Two of these hold the cap on a connecting rod's split big end, in a model steam engine, and bring it back to the same place each time it is removed. Measured from the split, the cap is 4 mm thick with 2.5 mm reamed holes. In the rod the holes go on at 2.5 mm for 2.6 mm, then as M2 thread up to 6.5 mm. They lie 4.4 mm either side of the centre of a 5 mm crankpin, whose bearing is reamed with the cap in place. Steam pulls on the rod with 48 N. The joint gets oil and condensate, and owners undo it with a small spanner. At 50 engines a year, 100 are needed.

The bearing was reamed with the cap on, so the cap must not shift when it is refitted. There is less than 1 mm of metal on either side of the holes and no space for dowels. The bolt itself has to locate the cap.

I give it a 2.48 mm shank, 0.02 mm under the holes and 5.5 mm long. It fills the cap and reaches 1.5 mm into the rod. The seat there is 2.6 mm deep, so the shank never bottoms and the head always clamps. The M2 thread is 4.5 mm long and ends 0.5 mm inside the rod's block.

Each bolt carries 24 N. Over the thread's core of 1.8 mm² that is 13 MPa, which is little for 303 stainless. The bolt is turned from hexagon bar, so the 4 mm head needs no milling.

The model, in CadQuery:

```python
"""Cap bolt. z = 0 is under the head, and the thread points to +z; the split is at z = 4."""

import math

import cadquery as cq

FITTED = 0.02  # play of the shank in its reamed holes
M2 = 2
HEX = {M2: 4}
HEAD_H = 1.4
EDGE = 0.3
CAP_BOLT_D = 2.5
CAP_BOLT = (5.5, 4.5)


def hexagon(flats, z0, z1):
    r = flats / 2 / math.cos(math.pi / 6)
    corners = [
        (r * math.cos(i * math.pi / 3), r * math.sin(i * math.pi / 3))
        for i in range(6)
    ]
    return cq.Workplane("XY", origin=(0, 0, z0)).polyline(corners).close().extrude(z1 - z0)


def shoulder_pin(shoulder, thread, d):
    return (
        hexagon(HEX[M2], -HEAD_H, 0)
        .faces(">Z")
        .workplane(origin=(0, 0, 0))
        .circle(d / 2)
        .extrude(shoulder)
        .faces(">Z")
        .workplane(origin=(0, 0, 0))
        .circle(M2 / 2)
        .extrude(thread)
        .faces(">Z")
        .edges()
        .chamfer(EDGE)
    )


result = shoulder_pin(*CAP_BOLT, CAP_BOLT_D - FITTED)
```
